We need the slide that joins a pipette's lead screw to its disposable piston. It pushes the piston's 7 mm head directly and carries two jaws that pull it: 34 N at worst either way, with 14.4 N·mm of screw torque.

Heights are above the piston's top at home; other sizes are from the tip's axis.

- Screw: 5 mm head, its end at height 2, with a 1.5 x 8 mm cross pin at 4.3.
- Two 3 mm guide rods: 6 mm to each side, 7.3 in front.
- Jaw pins: 1.8 mm shanks at height 6, 7 to each side. The 1.2 mm jaws lie 4.2 to 5.4 behind. A spring spreads their tails at height 14.4; stop them just beyond 8.5.
- Home sensor: needs a face 6.7 behind, at height 8.3.
- Frame: 20 mm wide inside, roof 11.8 in front. Stop ribs, reaching to 7.5 in front, stand at heights 0 and 80; travel is 56.

Pistons enter from behind, sometimes slightly high. 15 to 40 °C; 10,000 yearly.

Stops 80 mm apart and 56 mm of travel leave a slide 24 mm long. It is injection moulded in acetal, which runs on steel rods without bushes.

Only the two end walls touch the rods. Their 3.15 mm bores lie at the full 24 mm spread, so 0.15 mm of play lets the slide tilt by just 0.4°. The rods also stop the screw from turning: 14.4 N·mm / 12 mm is 1.2 N on each.

The screw's head stands against a 2 mm floor, and the piston against its other side. The push is therefore plain compression, 34 N / 19.6 mm² = 1.7 MPa. In a pull the cross pin bears on the socket's walls with 34 / (2.85 x 1.5) = 8 MPa.

Bosses carry the jaw pins, and small ledges stop the jaws' tails when no piston is in. A chamfer on the pushing face presses home a piston that enters too high. A 2 mm plate with 1.4 mm ribs joins everything without thick lumps.

The part in FreeCAD (millimetres):

```python
"""Carriage, drawn at home about the tip's axis (y = z = 0).

The piston's top is at x = -16 and heights run from there toward -x; the front is +z.
"""

import math

import FreeCAD as App
import Part
from FreeCAD import Vector

DRAFT = 1
LEAST_DRAFT = 0.6
WALL = 1.6
CORNER_R = WALL / 2
SCREW_X = -18
SCREW_HEAD = (5, 4.4)
CROSS_PIN = 1.5
CROSS_PIN_X = -20.3
RODS = [(-6, 7.3), (6, 7.3)]
ROD_D = 3
CARRIAGE_FROM, CARRIAGE_TO, CARRIAGE_Y, CARRIAGE_LOW = -40, -16, 9.8, 2.6
FLAG_X, FLAG_Z = -24.3, -6.7
SOCKET_D = SCREW_HEAD[0] + 0.15
ROD_BORE = ROD_D + 0.15
JAW_X = -22
JAW_Y = 7
JAW_Z = -4.8
JAW_T = 1.2
TAIL_Y = (5.5, 8.5)
JAW_PLAY = 0.08
PIN_HEAD = (4.4, 0.8)
PIN_SHANK = (1.8, 6.5)
JAW_SPRING_X = -30.4


def span(a, b, side):
    return sorted((side * a, side * b))


def block(xs, ys, z0, z1, draft=DRAFT):
    """A block that has the given plan at z0 and narrows toward z1."""
    lean = abs(z1 - z0) * math.tan(math.radians(draft))
    (low, d), (high, e) = sorted([(z0, 0), (z1, lean)])
    # A wedge narrows along its y, which is then turned up onto z
    wedge = Part.makeWedge(
        xs[0] + d, low, -ys[1] + d, -ys[1] + e, xs[0] + e,
        xs[1] - d, high, -ys[0] - d, -ys[0] - e, xs[1] - e,
    )
    return wedge.rotated(Vector(0, 0, 0), Vector(1, 0, 0), 90)


def post(x, y, d, z0, z1, draft=0.0):
    """A round post or hole of diameter d at z0, which widens toward z1."""
    base, axis, high = Vector(x, y, z0), Vector(0, 0, z1 - z0), abs(z1 - z0)
    if draft:
        return Part.makeCone(d / 2, d / 2 + high * math.tan(math.radians(draft)), high, base, axis)
    return Part.makeCylinder(d / 2, high, base, axis)


def rod(y, z, d, x0, x1):
    """A round hole along x."""
    return Part.makeCylinder(d / 2, abs(x1 - x0), Vector(x0, y, z), Vector(x1 - x0, 0, 0))


def across(corners, half=40):
    """A side view (x, z), drawn out to both sides."""
    points = [Vector(x, -half, z) for x, z in corners]
    return Part.Face(Part.makePolygon(points + points[:1])).extrude(Vector(0, 2 * half, 0))


socket, land, rest = FLAG_X - 1.7, JAW_Z + JAW_T / 2 + JAW_PLAY, (JAW_SPRING_X - 0.9, JAW_SPRING_X + 0.9)

carriage = block((CARRIAGE_FROM, CARRIAGE_TO), (-CARRIAGE_Y, CARRIAGE_Y), CARRIAGE_LOW, CARRIAGE_LOW + 2)
walls = [block((x, x + 2.6), (-CARRIAGE_Y, CARRIAGE_Y), CARRIAGE_LOW, 10.8) for x in (CARRIAGE_FROM, CARRIAGE_TO - 2.6)]
ribs = [block((CARRIAGE_FROM + 1, CARRIAGE_TO - 1), span(2, 3.4, side), CARRIAGE_LOW, 10) for side in (-1, 1)]
carriage = carriage.multiFuse(walls + ribs).removeSplitter()

# The inner corners between floor, walls and ribs
corners = [
    e for e in carriage.Edges
    if CARRIAGE_LOW + 1 <= e.CenterOfMass.z <= 9 and abs(e.CenterOfMass.y) < CARRIAGE_Y - 1
]
carriage = carriage.makeFillet(CORNER_R, corners)

below = []
for side in (-1, 1):
    # A jaw's boss with its web, and the rest and stop of its tail
    below.append(post(JAW_X, side * JAW_Y, PIN_HEAD[0], land, CARRIAGE_LOW, LEAST_DRAFT))
    below.append(block((JAW_X - 1.3, JAW_X + 1.3), span(3, 5.6, side), CARRIAGE_LOW, -2))
    for y, z in ((TAIL_Y[0] + 0.3, land), (TAIL_Y[1] + 0.1, land - JAW_T)):
        below.append(block(rest, span(y, CARRIAGE_Y, side), CARRIAGE_LOW, z, LEAST_DRAFT))

# The socket of the lead screw, whose face pushes the piston, and the flag for the home sensor
profile = [(-4, CARRIAGE_LOW), (-3.85, -3.9), (3.85, -3.9), (4, CARRIAGE_LOW), (-4, CARRIAGE_LOW)]
holder = Part.Face(Part.makePolygon([Vector(CARRIAGE_TO, y, z) for y, z in profile]))
holder = holder.extrude(Vector(socket - CARRIAGE_TO, 0, 0))
holder = holder.makeFillet(3.7, [e for e in holder.Edges if e.BoundBox.ZMax < -3.8 and e.BoundBox.XLength > 1])
flag = block((FLAG_X - 1.5, FLAG_X + 1.5), (-2.4, 2.4), -2, FLAG_Z)
carriage = carriage.fuse(holder.multiFuse(below + [flag]).removeSplitter())

# The lead-in pushes home a piston that stands out too far
cuts = [across([(CARRIAGE_TO, -2), (CARRIAGE_TO - 1, -4), (CARRIAGE_TO, -4)])]
cuts.append(rod(0, 0, SOCKET_D, SCREW_X, socket))
cuts += [rod(y, z, ROD_BORE, CARRIAGE_FROM, CARRIAGE_TO) for y, z in RODS]
cuts += [post(JAW_X, side * JAW_Y, PIN_SHANK[0] - 0.08, land, 6) for side in (-1, 1)]
cuts.append(post(CROSS_PIN_X, 0, CROSS_PIN - 0.02, -5, 6))

result = carriage.cut(cuts)
Part.show(result)
```
